Six of these carry alcohol vapour up through the water jacket of a still condenser while condensate runs back down inside them. That makes 6,000 a year.

- Each passes through a 19.15 mm hole in a 3 mm stainless steel 304 plate at either end. The plates' outer faces are 200 mm apart, and the finished ends lie flush with them.
- The joint at each plate is permanent and watertight.
- Vapour flow is 0.37 l/s per tube, to stay under 3 m/s.
- A 13 mm bottle brush must pass straight through, and liquid must not collect at the mouths.
- Water outside reaches 10.4 bar in proof. If the water is forgotten, expansion loads the tube with an estimated 2.0 kN along its length.

Stock 19 × 1.5 mm tube in 304 fits the holes with 0.15 mm of play and welds to the plates. Its 16 mm bore has 201 mm², so the vapour moves at 1.8 m/s, and the brush passes with 3 mm to spare.

The wall isn't set by strength. Proof pressure gives 1.04 × 9.5 / 1.5 = 7 MPa, and 2.0 kN over 82 mm² gives 24 MPa. It is there to be welded: a thinner edge would melt away sooner beside a 3 mm plate.

The tube is sawn square from bright annealed stock, 0.5 mm long at each end, so that the full wall stands proud for the weld. Afterwards the ends are ground flush to 200 mm and the bore's edges rounded to 1.2 mm. Condensate then runs over a smooth lip, and the brush doesn't catch.

CAD program (CadQuery, mm):

```python
"""Vapour tube. Along z about its middle, as dressed flush with the gasket faces."""

import cadquery as cq

LENGTH = 200  # over the gasket faces
TUBE_D = 19
TUBE_WALL = 1.5
MOUTH_R = 1.2  # blended after welding: the tubes go in square-ended, with their full wall proud of the face
TUBE_BORE = TUBE_D - 2 * TUBE_WALL

tube = (
    cq.Workplane("XY", origin=(0, 0, -LENGTH / 2))
    .circle(TUBE_D / 2)
    .circle(TUBE_BORE / 2)
    .extrude(LENGTH)
    .edges("%CIRCLE")
    .edges(cq.selectors.RadiusNthSelector(0))
    .fillet(MOUTH_R)
)

result = tube
```
